- Standing gearbox frame in a conveyor drum, also part of the beam under the belt. In mm: z from its outer end toward the motor; angles round the drum's axis.
- Fixed shaft: 28.04, z 0 to 47, key 8x7x40.
- Middle shaft, radius 32.66 at -30.05°: needle ring 23x16 from z 30, ball bearing 28x8 from 98, wheel 52.2 across at 67 to 87.
- Output shaft, radius 36.75 at +30.05°: needle ring 35x20 from 24, ball bearing 35x11 from 95, wheel 53.3 at 47 to 67, pinion 28.8 up to 22.
- Motor tube 126/121 from 103, 4 mm pin at 105.5, 315°.
- Bearing flange on 110: spigot 30x4, M5 on radius 41 at 90°, 180°, 270°.
- Four M5 tie rods, radius 57, from 0°, 1.7 kN each.
- Room: turning shell, bore 130; ring gear, bore 96.5, up to 21.
- 207 Nm bending, 104 Nm torque. Oil at 85 °C.
- 3,000 yearly.

The output wheel reaches 36.75 + 26.6 = 63.4 mm from the drum's axis, and the shell begins at 65 mm. No wall fits between, so the gear bay is open on that side. The wheels also enter there, as they cannot pass the bearing bores.

- **Back:** a wall about 6 mm thick wraps the closed side and joins both ends. Its strength in bending is to be tested.
- **Nose:** 52 mm across. The keyway lies opposite the gears, where 12 mm of metal surrounds the shaft; toward them the output needle seat leaves 5.3 mm.
- **Small needle seat:** 22.96 mm for a 23 mm ring. Warming by 65 K costs about 0.014 mm of that grip.
- **Pockets:** they leave 6 mm webs, with 4 mm ribs.

A356 is gravity die-cast and treated to T6, because the walls carry the belt. The bearing seats are all bored from the motor side, so they line up.

The part in build123d (millimetres):

```python
"""Gear housing."""

from math import acos, cos, degrees, pi, radians, sin, tan
from typing import NamedTuple
from build123d import *

UP, DOWN = (Align.CENTER, Align.CENTER, Align.MIN), (Align.CENTER, Align.CENTER, Align.MAX)
OUTWARD = (Align.MIN, Align.CENTER)
EDGE = 0.3  # broken edges


class Gear(NamedTuple):
    module: float
    teeth: int
    helix: float = 0  # positive for a right hand
    shift: float = 0

    @property
    def pitch_d(self):
        return self.module * self.teeth / cos(radians(self.helix))

    @property
    def tip_d(self):
        return self.pitch_d + 2 * self.module * (1 + self.shift)

    @property
    def root_d(self):
        return self.tip_d - 4.5 * self.module

    @property
    def lead(self):
        return pi * self.pitch_d / tan(radians(self.helix))


class Ring(NamedTuple):
    bore: float
    d: float
    width: float


class Key(NamedTuple):
    width: float
    height: float
    length: float
    in_shaft: float
    in_hub: float


class Circlip(NamedTuple):
    groove_d: float
    slot: float
    thick: float
    back: float
    lug: float
    hole: float
    gap: float


def polar(radius, angle):
    return radius * cos(radians(angle)), radius * sin(radians(angle))


GEAR_BEARING, OUTPUT_BEARING = Ring(12, 28, 8), Ring(10, 35, 11)  # ISO 15: 6001, 6300
NEEDLE_BEARING = Ring(22, 35, 20)
SMALL_NEEDLE_BEARING = Ring(15, 23, 16)
SHAFT_KEY = Key(8, 7, 40, 4, 3.3)
BORE_CLIP, HOUSING_CLIP = Circlip(29.4, 1.3, 1.2, 2.9, 4.8, 2, 5.4), Circlip(37, 1.6, 1.5, 3.4, 5.4, 2.5, 6.8)  # DIN 472
NEEDLE_CLIP = Circlip(25.2, 1.3, 1.2, 2.6, 4.4, 2, 4.8)
CASING_PIN = Ring(2.4, 4, 10)
M5 = 5
M5_CORE = 4.2
M5_CLEAR = 5.5
STEEL_FIT = 0.02
HUB_FIT = 0.04
SPIGOT_PLAY = 0.08
STOCK, DRAFT, POCKET_DRAFT, RIB, CORNER_R, CAST_R = 1, 1, 1.5, 4, 3, 1.5
CROWN_D = 138
ROTOR_PINION, INPUT_WHEEL = Gear(0.8, 16, 25, 0.4), Gear(0.8, 58, -25, -0.4)
MIDDLE_PINION, MIDDLE_WHEEL = Gear(1.25, 14, -15, 0.4), Gear(1.25, 40, 15, -0.4)
OUTPUT_PINION, RING_GEAR = Gear(1.5, 16, 0, 0.6), Gear(1.5, 65, 0, 0.6)
MIDDLE_R = (ROTOR_PINION.pitch_d + INPUT_WHEEL.pitch_d) / 2
OUTPUT_R = (RING_GEAR.pitch_d - OUTPUT_PINION.pitch_d) / 2
SHAFTS_APART = (MIDDLE_PINION.pitch_d + MIDDLE_WHEEL.pitch_d) / 2
SPREAD = degrees(acos((MIDDLE_R**2 + OUTPUT_R**2 - SHAFTS_APART**2) / (2 * MIDDLE_R * OUTPUT_R))) / 2
MIDDLE_XY, OUTPUT_XY = polar(MIDDLE_R, -SPREAD), polar(OUTPUT_R, SPREAD)
HOUSING_AT, NOSE_D, BACK_D, BACK_WALL, BAY_LIP = 46, 52, 98, 6.5, 8
NOSE_H, BAY_FROM, BAY_TO, HOUSING_SHOULDER, HOUSING_H = 22.5, 48, 89, 103, 110
RIM_GROOVE_D, RIM_GROOVE_FROM, RIM_GROOVE_W = 123, 94, 3
HOUSING_WEB, HOUSING_RIM_D, GEAR_BOSS_D, ROTOR_BOSS_D, ROTOR_HOLE = 6, 107, 46, 42, 30
CORING_D, CORING_XY = 15, [polar(46, turn) for turn in (-70, 70)]  # beside the gear shafts' bosses
BAY_ROOF = BAY_TO + CAST_R + EDGE
NEEDLE_AT, SMALL_NEEDLE_AT, REAR_BEARING_END = 70, 76, 152  # each gear shaft floats in needles and is located by its ball bearing
NEEDLE_END = NEEDLE_AT + NEEDLE_BEARING.width
GEAR_BEARING_AT, OUTPUT_BEARING_AT = REAR_BEARING_END - GEAR_BEARING.width, REAR_BEARING_END - OUTPUT_BEARING.width
MIDDLE_PASSAGE, OUTPUT_PASSAGE = 24, 31  # cut along the nose, and through the bearings' shoulders
FLANGE_SCREW_R = 41
FLANGE_TAP = 12
FLANGE_DRILL = 14.5
FLANGE_XY = [polar(FLANGE_SCREW_R, turn) for turn in (90, 180, 270)]
CASING_D = 126
CASING_BORE = 121
PIN_TURN = 315
PIN_IN = 2.5
PIN_TOP_R = CASING_D / 2 + EDGE
RODS = 4
ROD_R = 57
ROD_BOSS_D = 12
ROD_XY = [polar(ROD_R, 360 * k / RODS) for k in range(RODS)]
KEY_TURN = 180  # the keys lie away from the gears, where the nose is thick
SPINE_SEAT = Ring(0, 28, 47)


def section(points, rounded=()):
    """Half a section, from (diameter, z) corners, to be revolved about z; rounded numbers the corners that are filleted."""
    places = [Vector(d / 2, 0, z) for d, z in points]
    face = Face(Wire.make_polygon(places))
    return face.fillet_2d(CAST_R, [face.vertices().sort_by_distance(places[k])[0] for k in rounded]) if rounded else face


def band(bore, d, z, width):
    return section([(bore, z), (d, z), (d, z + width), (bore, z + width)])


def drafted(length, angle=DRAFT):
    """What a cast diameter gains over a length."""
    return 2 * abs(length) * tan(radians(angle))


def cone(d, start, end, angle=DRAFT):
    """A core pin or boss that has diameter d at start and narrows toward end."""
    return Solid.revolve(section([(0, start), (d, start), (d - drafted(end - start, angle), end), (0, end)]), 360, Axis.Z)


def pockets(outlines, depth, angle=POCKET_DRAFT):
    """Drafted cores with rounded tips, along the normal of their sketch."""
    with BuildPart() as cores:
        extrude(outlines, amount=depth, taper=angle)
        fillet(cores.edges().group_by(Axis((0, 0, 0), outlines.faces()[0].normal_at()))[-1], CAST_R)
    return cores.part


def looking_down(z):
    return Plane((0, 0, z), x_dir=(1, 0, 0), z_dir=(0, 0, -1))


def keyed_bore(key, d, start, end, turn=0):
    with BuildPart() as bore:
        with BuildSketch(Plane.XY.offset(start)):
            Circle(d / 2)
            Rectangle(d / 2 + key.in_hub, key.width, turn, align=OUTWARD)
        extrude(amount=end - start)
    return bore.part


def pin_top(z):
    """The outer end of a casing pin, looking outward."""
    return Plane((*polar(PIN_TOP_R, PIN_TURN), z), x_dir=(0, 0, 1), z_dir=polar(1, PIN_TURN))


def pin_hole(z):
    return Solid.make_cylinder(CASING_PIN.d / 2, CASING_PIN.width, pin_top(z).offset(-CASING_PIN.width))


def corners(sketch):
    """The vertices at which a sketch's outline has a kink."""
    def kinked(vertex):
        a, b = (edge.tangent_at(Vector(vertex)) for edge in sketch.edges() if vertex in edge.vertices())
        return a.cross(b).length > 0.01
    return sketch.vertices().filter_by(kinked)


def gear_bay():
    """The room for the wheels, drafted toward its open side."""
    inner, reach = BACK_D / 2 - BACK_WALL, CASING_D
    with BuildPart() as bay:
        with BuildSketch(Plane.XZ):
            Polygon(*[(x, z + side * x * tan(radians(DRAFT))) for x, z, side in (
                (-reach, BAY_FROM, -1), (reach, BAY_FROM, -1), (reach, BAY_ROOF, 1), (-reach, BAY_ROOF, 1))], align=None)
        extrude(amount=reach, both=True)
        with BuildSketch() as plan:
            with BuildLine():
                back = CenterArc((0, 0), inner, 90 + 3 * DRAFT, 180 - 6 * DRAFT)
                lip = (back @ 0).Y + (BAY_LIP - (back @ 0).X) * tan(radians(3 * DRAFT))
                Polyline(back @ 0, (BAY_LIP, lip), (BAY_LIP, 0.55 * reach), (reach, 0.6 * reach), (reach, -0.6 * reach),
                         (BAY_LIP, -0.55 * reach), (BAY_LIP, -lip), back @ 1)
            make_face()
            fillet(corners(plan), CORNER_R)
        extrude(amount=HOUSING_H, dir=(0, 0, 1), mode=Mode.INTERSECT)
        fillet(bay.edges().filter_by(Axis.Z, reverse=True), CAST_R)
    return bay.part


def housing_casting():
    shoulder, top, more = HOUSING_SHOULDER + STOCK, HOUSING_H + STOCK, 2 * STOCK
    with BuildPart() as casting:
        revolve(section([
            (0, BAY_TO), (CASING_D + more + drafted(shoulder - BAY_TO), BAY_TO), (CASING_D + more, shoulder),
            (CASING_BORE + more + drafted(top - shoulder), shoulder), (CASING_BORE + more, top), (0, top)], rounded=(3,)), Axis.Z)
        with BuildSketch(looking_down(BAY_TO)):
            radius = GEAR_BOSS_D / 2 + drafted(BAY_TO - NOSE_H) / 2
            with BuildLine():
                back = CenterArc((0, 0), BACK_D / 2 - radius, 70, 220)
                Polyline(back @ 0, polar(MIDDLE_R - (NEEDLE_BEARING.d - SMALL_NEEDLE_BEARING.d) / 2, SPREAD), polar(OUTPUT_R, -SPREAD), back @ 1)
            make_face()
            offset(amount=radius)
        extrude(amount=BAY_TO - NOSE_H, taper=DRAFT)
        fillet(casting.faces().filter_by(Axis.Z).sort_by(Axis.Z)[1].inner_wires()[0].edges(), CAST_R)
        add(gear_bay(), mode=Mode.SUBTRACT)
        add(cone(NOSE_D + drafted(NOSE_H), NOSE_H, -STOCK))
        fillet(casting.edges(Select.LAST).sort_by(Axis.Z)[-1], CAST_R)
        with BuildSketch(Plane.XY.offset(NOSE_H), mode=Mode.PRIVATE) as front:
            Circle(BACK_D / 2 - BACK_WALL)
            Circle(NOSE_D / 2 + more, mode=Mode.SUBTRACT)
            Rectangle(BACK_D, BACK_D, align=OUTWARD, mode=Mode.SUBTRACT)
            with PolarLocations(0, 3):
                Rectangle(BACK_D, RIB, align=OUTWARD, mode=Mode.SUBTRACT)
            fillet(corners(front), CORNER_R)
        add(pockets(front.sketch, BAY_FROM - NOSE_H - HOUSING_WEB, 2 * POCKET_DRAFT), mode=Mode.SUBTRACT)
        with BuildSketch(looking_down(top), mode=Mode.PRIVATE) as rear:
            Circle(HOUSING_RIM_D / 2)
            Circle(ROTOR_BOSS_D / 2, mode=Mode.SUBTRACT)
            Rectangle(CASING_D, CASING_D, align=OUTWARD, mode=Mode.SUBTRACT)
            with PolarLocations((ROD_R + FLANGE_SCREW_R) / 2, len(FLANGE_XY), 90, 270):
                SlotCenterToCenter(ROD_R - FLANGE_SCREW_R, ROD_BOSS_D, mode=Mode.SUBTRACT)
                Rectangle(2 * FLANGE_SCREW_R, RIB, mode=Mode.SUBTRACT)
            fillet(corners(rear), CORNER_R - STOCK / 2)
            with Locations(*CORING_XY):
                Circle(CORING_D / 2)
        add(pockets(rear.sketch, top - BAY_ROOF - HOUSING_WEB, 2 * POCKET_DRAFT), mode=Mode.SUBTRACT)
        for xy, front_d, rear_d in (((0, 0), SPINE_SEAT.d, ROTOR_HOLE), (MIDDLE_XY, SMALL_NEEDLE_BEARING.d, MIDDLE_PASSAGE),
                                    (OUTPUT_XY, OUTPUT_PASSAGE, OUTPUT_BEARING.d)):
            with Locations(xy):
                add(cone(front_d - more, -STOCK, BAY_FROM + 1, POCKET_DRAFT), mode=Mode.SUBTRACT)
                add(cone(rear_d - more, top, BAY_TO, POCKET_DRAFT), mode=Mode.SUBTRACT)
    return casting.part


HOUSING_BORES = [((0, 0), ROTOR_HOLE, BAY_TO), (MIDDLE_XY, SMALL_NEEDLE_BEARING.d - HUB_FIT, SMALL_NEEDLE_AT - HOUSING_AT - 1),
                 (MIDDLE_XY, MIDDLE_PASSAGE, BAY_TO), (MIDDLE_XY, GEAR_BEARING.d, GEAR_BEARING_AT - HOUSING_AT),
                 (OUTPUT_XY, NEEDLE_BEARING.d - STEEL_FIT, NEEDLE_AT - HOUSING_AT), (OUTPUT_XY, OUTPUT_BEARING.d, NEEDLE_END - HOUSING_AT + 1)]
HOUSING_PASSAGES = [(MIDDLE_XY, MIDDLE_PASSAGE, SMALL_NEEDLE_AT - HOUSING_AT), (OUTPUT_XY, OUTPUT_PASSAGE, BAY_FROM + 1)]
HOUSING_GROOVES = [(MIDDLE_XY, SMALL_NEEDLE_AT - NEEDLE_CLIP.slot - HOUSING_AT, NEEDLE_CLIP), (MIDDLE_XY, REAR_BEARING_END - HOUSING_AT, BORE_CLIP),
                   *[(OUTPUT_XY, x - HOUSING_AT, HOUSING_CLIP) for x in (REAR_BEARING_END, OUTPUT_BEARING_AT - HOUSING_CLIP.slot, NEEDLE_END)]]

with BuildPart() as housing:
    add(housing_casting())
    Cylinder(CASING_D / 2, HOUSING_H, align=UP, mode=Mode.INTERSECT)
    revolve(band(CASING_BORE - SPIGOT_PLAY, CROWN_D, HOUSING_SHOULDER, HOUSING_H), Axis.Z, mode=Mode.SUBTRACT)
    revolve(band(RIM_GROOVE_D, CROWN_D, RIM_GROOVE_FROM, RIM_GROOVE_W), Axis.Z, mode=Mode.SUBTRACT)
    add(keyed_bore(SHAFT_KEY, SPINE_SEAT.d, 0, BAY_FROM + 1, KEY_TURN), mode=Mode.SUBTRACT)
    for xy, d, floor in HOUSING_BORES:
        with Locations((*xy, floor)):
            Cylinder(d / 2, HOUSING_H, align=UP, mode=Mode.SUBTRACT)
    for xy, d, end in HOUSING_PASSAGES:
        with Locations(xy):
            Cylinder(d / 2, end, align=UP, mode=Mode.SUBTRACT)
    for xy, z, clip in HOUSING_GROOVES:
        with Locations((*xy, z)):
            Cylinder(clip.groove_d / 2, clip.slot, align=UP, mode=Mode.SUBTRACT)
    for places, d, depth in ((ROD_XY, M5_CLEAR, HOUSING_H - HOUSING_SHOULDER), (ROD_XY, M5, HOUSING_H - BAY_TO),
                             (FLANGE_XY, M5, FLANGE_TAP), (FLANGE_XY, M5_CORE, FLANGE_DRILL)):
        with Locations((0, 0, HOUSING_H)), Locations(*places):
            Cylinder(d / 2, depth, align=DOWN, mode=Mode.SUBTRACT)
    add(pin_hole(HOUSING_SHOULDER + PIN_IN), mode=Mode.SUBTRACT)

result = housing.part
```
